- Joins the piston of an air cylinder to its tool plate. Distances run forward from the piston's rear face.
- Piston: 6 H7 hole from 0 to 7 mm, opening to 7.6 mm at the rear in a 60° cone.
- Magnet holder: 6 mm hole from 7 to 12 mm, then a 10 mm socket to 14 mm. Both must be clamped together for good.
- Plate: its rear face rests on the rod at 66 mm. An M5 screw enters the rod by 6 mm and is tightened to 5 N m.
- A spanner must hold the rod between 62.5 and 66 mm.
- The rod runs in an anodised bearing and a 10 mm rubber seal, whose lip reaches 59.7 mm when retracted.
- Loads: 314 N push, 236 N pull, at most 1,150 N of shock either way.

A sliding seal needs a hard, smooth surface, so the rod is C45, ground to 9.93 mm and chromed 20 µm thick to 9.97 mm.

Its rear end is a spigot, 5.97 x 12 mm. The shoulder pushes on the magnet holder, and the end is flared to 7.6 mm in the piston's cone. That clamps the stack without a nut. The flare sees at most 1,150 N / (π x 5.97 x 1.41 mm²) = 43 MPa in shear.

The front end has an M5 thread tapped 9 mm deep, full for 7 mm where the screw takes 6. Two flats, 8 mm across and 3.8 mm long, take a thin spanner. They run out in 45° ramps, so that the seal's lip climbs off them when it is slid over the rod. The ramps end at 61.2 mm, 1.5 mm clear of the lip at rest. A tapered front edge leads into the seal.

The part in build123d (millimetres):

```python
"""Piston rod. As riveted: the flare draws piston and holder against the shoulder."""

import math
from build123d import *

STROKE = 35
EDGE = 0.3  # chamfer on edges and mouths
LEAD = 0.5  # lead-in on ends that enter a seal, bushing or seat
CONE = 30  # half angle of seal lead-ins and rivet seats
CONE_SLOPE = math.tan(math.radians(CONE))
BODY_L = 32.5 + STROKE
BACK_Z = 1
BACK_T = 2.5  # at the boss that the rear bumper strikes
BUMPER_T = 3.5  # gives about 1 under the hardest rated blow, of the 1.5 that it stands proud
STUB_L = 2
BUMPER_PROUD = BUMPER_T - STUB_L
PISTON_Z = BACK_Z + BACK_T + BUMPER_PROUD
PISTON_L = 7
PISTON_HOLE = 6  # H7
FLARE_D = 7.6  # riveted end of the rod
HOLDER_L = 7
HOLDER_SOCKET = 2  # takes the rod's shoulder
GAP = 3.5  # closes with the full pull: the machine round the cylinder must guard it
PLATE_Z = BODY_L + GAP
SCREW_D = 5
ROD_NOMINAL = 10
ROD_D = ROD_NOMINAL - 0.07  # as ground; 20 um of chrome bring it to 10 f8
ROD_L = PLATE_Z - PISTON_Z
SPIGOT_D, SPIGOT_L = PISTON_HOLE - 0.03, PISTON_L + HOLDER_L - HOLDER_SOCKET
FLATS, FLAT_L = 8, 3.8  # for a thin 8 mm spanner
FLAT_RAMP = 1  # at 45 degrees, so that the rod seal's lip climbs off the flats
ROD_CORE, ROD_TAPPED, ROD_DRILL = 4.2, 9, 10.5  # M5 x 0.8, full thread for 7 of it, where the screw takes 6
ROD_DRILL_TIP = ROD_CORE / 2 / math.tan(math.radians(140 / 2))


def turned(*outline):
    """A section for revolving about Z, from (diameter, z) corners."""
    with BuildSketch(Plane.XZ) as section:
        with BuildLine():
            Polyline(*[(d / 2, z) for d, z in outline], close=True)
        make_face()
    return section.sketch


def cone_depth(small, large):
    return (large - small) / 2 / CONE_SLOPE


def piston_rod(*tail):
    """The rod, with the given corners at the rear end of its spigot."""
    with BuildPart() as rod:
        revolve(turned(*tail, (SPIGOT_D, SPIGOT_L), (ROD_D - 2 * EDGE, SPIGOT_L), (ROD_D, SPIGOT_L + EDGE),
                       (ROD_D, ROD_L - LEAD), (ROD_D - 2 * LEAD * CONE_SLOPE, ROD_L), (0, ROD_L)), Axis.Z)
        revolve(turned((0, ROD_L), (ROD_CORE, ROD_L), (ROD_CORE, ROD_L - ROD_DRILL), (0, ROD_L - ROD_DRILL - ROD_DRILL_TIP)), Axis.Z, mode=Mode.SUBTRACT)
        with Locations((0, 0, ROD_L)):
            CounterSinkHole(SCREW_D / 2, SCREW_D / 2 + EDGE, ROD_TAPPED, 90)
        with BuildSketch(Plane.XZ):
            flat, foot = FLATS / 2, ROD_L - FLAT_L
            Polygon((flat, ROD_L), (flat, foot), (flat + FLAT_RAMP, foot - FLAT_RAMP), (flat + FLAT_RAMP, ROD_L), align=None)
            mirror(about=Plane.YZ)
        extrude(amount=ROD_D, both=True, mode=Mode.SUBTRACT)
    return rod.part


result = piston_rod((0, 0), (FLARE_D, 0), (SPIGOT_D, cone_depth(SPIGOT_D, FLARE_D)))
```
